- Front bumper and charging mouth of a 12 kg robotic mower.
- Datum: ground under the front axle's middle; y rearward, z up.
- Body outline (x, y): (0,−167), (±70,−164), (±134,−154), (±172,−137). The panel may stand 10 proud, and ends above z 60.
- Shell edge (x, z): level at 160 to x ±134, then through (±159,102) to (±174,96).
- Shell bosses, 7.5 wide, end at z 156 for 3.9 screws from below: (±66,−154.3), (±116,−148).
- Two contacts at x ±18: tongues 10 x 1.5 point forward at z 108. Each seats at y −123 on a 2.9 screw at z 124.
- Dock head: 80 wide, 20 high, enters 25 deep, centred at z 120.
- Tyres: radius 124 about y 0, z 124, outboard of x ±160.
- A floor pan stands 7 inside the outline, z 77–86.
- Knocks at 0.5 m/s, then pushes with 130 N. Sun, rain.
- 100,000 yearly.

The panel is hit, rained on and always in view. ASA keeps its colour in sunlight and is tough enough for knocks. It is injection moulded and drawn forward, the way the charging recess opens.

The wall is 3.5 mm, and 3.1 mm on the slope under the ridge. A ridge at z 83 to 88 stands 3 mm proud and meets obstacles first. In a hard knock the lower wall gives about 3.5 mm and then leans on the floor pan.

The recess is a funnel, about 98 x 46 mm at the face and 88 x 31 at its back, 32 mm deep. It takes in the dock's head even when the mower arrives up to 9 mm off to one side. The contacts pass slots in the back wall and screw to bosses behind it, out of the dock's way.

The mouth takes knocks too, and its bevel cuts deep into the corner where the funnel meets the front wall. With a sharp corner inside, only about 0.4 mm of wall would be left under the middle of the mouth and 1.0 mm above it. So the corner is filled from inside with a 45° chamfer, about 4 mm below the mouth and 2.5 mm above it. This leaves about 2.6 mm behind the bevel, no less than the funnel's own 2.4 mm or so.

Ears on the inside rest against the shell's bosses. Their screw holes are slots open to the rear edge, so the mould needs no cross pins. The lower wings end at y −132, clear of the tyres.

The part in CadQuery (millimetres):

```python
"""Nose panel."""

import math
import cadquery as cq

SKIN = 3.5
THIN = 2.5
DRAFT = 1
LEAN = math.tan(math.radians(DRAFT))
BIG, SMALL = 3.9, 2.9  # thread-forming screws
PILOT = {BIG: 3.1, SMALL: 2.3}
CLEAR = {BIG: 4.4, SMALL: 3.3}
BOSS = {BIG: 8, SMALL: 6}
STATIONS = [
    (0, -167),
    (70, -164),
    (134, -154),
    (172, -137),
    (187, -106),
    (189, -58),
    (189.5, 0),
    (189, 60),
    (188, 125),
    (184, 195),
    (173, 265),
    (151, 322),
    (108, 358),
    (55, 372),
    (0, 375),
]
ARCH_R = 131
NOSE_EDGE = [(134, 160), (159, 102), (174, 96)]  # x and z of the nose panel's edge
NOSE_Z, NOSE_ROWS = 72, [(70, 4), (83, -3), (88, -3), (104, 0.5), (166, 0.5)]  # height, inset from the waist line
PORT_W, PORT_H, PORT_Z, PORT_Y = 98, 41, 120, -134
EAR_Z = 156
NOSE_SCREWS = [(66, -154.3), (116, -148)]
NOSE_EAR_Y = -140
CONTACT_X, CONTACT_Z, CONTACT_SCREW_Z, CONTACT_T, CONTACT_W = 18, 108, 124, 1.52, 10
CONTACT_SEAT_Y = PORT_Y + 11
TO_FRONT = cq.Location((0, 0, 0), (1, 0, 0), 90)  # z of a sketch points out of the nose


def both(points):
    """The points and their mirror images on the other side of the centre line."""
    return [(side * x, y) for x, y in points for side in (1, -1)]


def section(points, y, radius=0):
    """A polygon in x and z at a given y, with rounded corners if a radius is given."""
    face = cq.Face.makeFromWires(cq.Wire.makePolygon([cq.Vector(x, z, -y) for x, z in points], close=True))
    if radius:
        face = face.fillet2D(radius, face.Vertices())
    return face.outerWire().moved(TO_FRONT)


def around(half):
    """A closed row of points from its left half, starting at the tail."""
    return [cq.Vector(x, y, 0) for x, y in half[:0:-1]] + [cq.Vector(-x, y, 0) for x, y in half[:-1]]


def inset(row, by, z):
    """The row moved inward in plan, at a height."""
    ways = [row[(k + 1) % len(row)] - row[k - 1] for k in range(len(row))]
    return [cq.Vector(p.x, p.y, z) + cq.Vector(w.y, -w.x, 0).normalized() * by for p, w in zip(row, ways)]


def hoop(row, spans=7):
    """A closed smooth line through a row, in parts of so many spans."""
    loop = cq.Edge.makeSpline(row, periodic=True, parameters=list(range(len(row) + 1)))
    curve, points = loop._geomAdaptor(), row + row[:1]
    way = lambda k: cq.Vector(curve.DN(k % len(row), 1))
    return cq.Wire.assembleEdges(
        [
            cq.Edge.makeSpline(
                points[k : k + spans + 1],
                tangents=[way(k), way(k + spans)],
                parameters=list(range(spans + 1)),
                scale=False,
            )
            for k in range(0, len(row), spans)
        ]
    )


def banded(rows):
    """A solid through level rows, creased at each row."""
    return cq.Workplane(obj=cq.Solid.makeLoft([hoop(row) for row in rows], True))


WAIST = around(STATIONS)


def nose_field():
    """All that lies behind the nose panel's outline, back to the wheels."""
    def outline(y, more):
        half = [*((x + more, z + more) for x, z in NOSE_EDGE), (215, NOSE_EDGE[-1][1] + more), (215, NOSE_Z - more)]
        return section([*half, *((-x, z) for x, z in half[::-1])], y, 11)
    return cq.Workplane(obj=cq.Solid.makeLoft([outline(-180, -0.5), outline(-100, 0.5)], True))


def ear_height(y):
    """Top of the ears, which are drafted toward the middle of the mower."""
    return EAR_Z + 0.55 * LEAN * (abs(y) - 150)


def ears(y0, y1, x0):
    """A shelf outboard of x0 from y0 to y1, 2.2 thick at y0."""
    def profile(y):
        top, grow = ear_height(y), 0.55 * LEAN * abs(y - y0)
        return section([(x0 - grow, top), (220, top), (220, top - 2.2 - 2 * grow), (x0 - grow, top - 2.2 - 2 * grow)], y)
    left = cq.Solid.makeLoft([profile(y0), profile(y1)], True)
    return cq.Workplane(obj=left).mirror("YZ", union=True)


def mouth(grow, y):
    """Outline of the charging port, grown in width and height."""
    w, h = (PORT_W + grow) / 2, (PORT_H + grow) / 2
    return section([(-w, PORT_Z - h), (w, PORT_Z - h), (w, PORT_Z + h), (-w, PORT_Z + h)], y, 8 + grow / 2)


# the funnel's outside flares at 45 degrees into the front wall, to back the mouth's bevel
funnel = cq.Solid.makeLoft(
    [mouth(2 * THIN + 13, -170), mouth(2 * THIN - 6, -160.5), mouth(2 * THIN - 10, PORT_Y + THIN)], True
)
room = (
    banded([inset(WAIST, by + SKIN, min(z, 163)) for z, by in NOSE_ROWS])
    .cut(cq.Workplane(obj=funnel))
    .cut(ears(NOSE_EAR_Y, -175, 58))
)
for x in (-CONTACT_X, CONTACT_X):
    root, length = cq.Vector(x, PORT_Y + 1, CONTACT_SCREW_Z), CONTACT_SEAT_Y - PORT_Y - 1
    boss = cq.Solid.makeCone(
        BOSS[SMALL] / 2 + LEAN * length, BOSS[SMALL] / 2, length, root, cq.Vector(0, 1, 0)
    )
    pilot = cq.Solid.makeCylinder(
        PILOT[SMALL] / 2, 200, cq.Vector(x, -200, CONTACT_SCREW_Z), cq.Vector(0, 1, 0)
    )
    room = room.cut(cq.Workplane(obj=boss).cut(cq.Workplane(obj=pilot)))

nose = (
    banded([inset(WAIST, by, z) for z, by in NOSE_ROWS])
    .intersect(nose_field())
    .cut(room)
)

# room for the wheels
nose = nose.cut(
    cq.Workplane("XY", origin=(0, 0, 40))
    .pushPoints(both([(160, -(ARCH_R + 1) / 2)]))
    .rect(120, ARCH_R + 1)
    .extrude(70)
)

# charging recess with a bevelled mouth
recess = cq.Solid.makeLoft([mouth(14, -172), mouth(-5.5, -162), mouth(-10, PORT_Y)], True)
nose = nose.cut(cq.Workplane(obj=recess))
for x in (-CONTACT_X, CONTACT_X):
    w, t = CONTACT_W + 0.6, CONTACT_T + 0.7
    nose = nose.cut(
        cq.Workplane("XZ", origin=(x, PORT_Y + 4, CONTACT_Z))
        .rect(w + 10 * LEAN, t + 10 * LEAN)
        .workplane(offset=5)
        .rect(w, t)
        .loft(ruled=True)
    )

# slots for the screws, open toward the ears' edge so that the mould needs no pins
r = CLEAR[BIG] / 2
for x, y in both(NOSE_SCREWS):
    nose = nose.cut(
        cq.Workplane("XY", origin=(0, 0, EAR_Z - 6))
        .moveTo(x - r, y)
        .threePointArc((x, y - r), (x + r, y))
        .lineTo(x + r + 0.3, NOSE_EAR_Y + 1)
        .lineTo(x - r - 0.3, NOSE_EAR_Y + 1)
        .close()
        .extrude(11)
    )

result = nose
```
